- The shoulder of a robot arm is driven through a thin-walled steel cup. This part lies inside the cup, under the heads of the screws that hold the cup's floor to the output hub.
- Cup floor: a thick boss Ø52 with a Ø26 bore; beyond Ø52 the floor is a thin diaphragm that must flex freely, 5.3 mm above the boss's underside.
- Screws: eight M8 socket heads (13 mm across, 8 mm high) on a 40 mm circle.
- Torque through the joint: 270 N m peak, reversing.
- Below the boss, at the screws' radius, a part turning at 3,750 rpm begins 17 mm away. Screw heads must stay clear of it.
- Runs in grease.
- 1,200 a year.

The joint holds by friction: 8 × 25 kN × 0.15 × 20 mm = 600 N m, more than twice the 270 asked for, if boss and hub are wiped free of grease before they are screwed together. Grease between them lowers the friction to about 0.1 and the joint to 400 N m, 1.5 times the 270. What it needs is a flat, hard face that spreads eight screw heads over the boss.

A flat ring does that, cut by laser from C45 plate and drilled in a jig. Tumbling takes off the burrs, which would otherwise end up in the grease. The outside is Ø52, exactly the boss, because a larger ring would have nothing more to bear on: the diaphragm lies 5.3 mm higher. The bore is the boss's 26 mm.

At 3 mm thick, ring and heads take 11 of the 17 mm and leave 6 to the turning part. The 9 mm holes leave 1.5 mm of metal outside them, and the heads overhang the rim by 0.5 mm. That is acceptable, since the ring is only pressed.

The model, in FreeCAD:

```python
"""Shoulder clamp ring."""

import math
import FreeCAD as App
import Part
from FreeCAD import Vector

CLEAR = {3: 3.4, 4: 4.5, 5: 5.5, 6: 6.6, 8: 9}
# cup set, size 32
boss = 52
bore = 26
boss_circle = 40
boss_screw = 8
CLAMP_T = 3

ring = Part.makeCylinder(boss / 2, CLAMP_T)
holes = [Part.makeCylinder(bore / 2, CLAMP_T + 2, Vector(0, 0, -1))]
for i in range(8):
    a = math.radians(i * 360 / 8)
    pos = Vector(boss_circle / 2 * math.cos(a), boss_circle / 2 * math.sin(a), -1)
    holes.append(Part.makeCylinder(CLEAR[boss_screw] / 2, CLAMP_T + 2, pos))
ring = ring.cut(holes)

result = ring
Part.show(result)
```
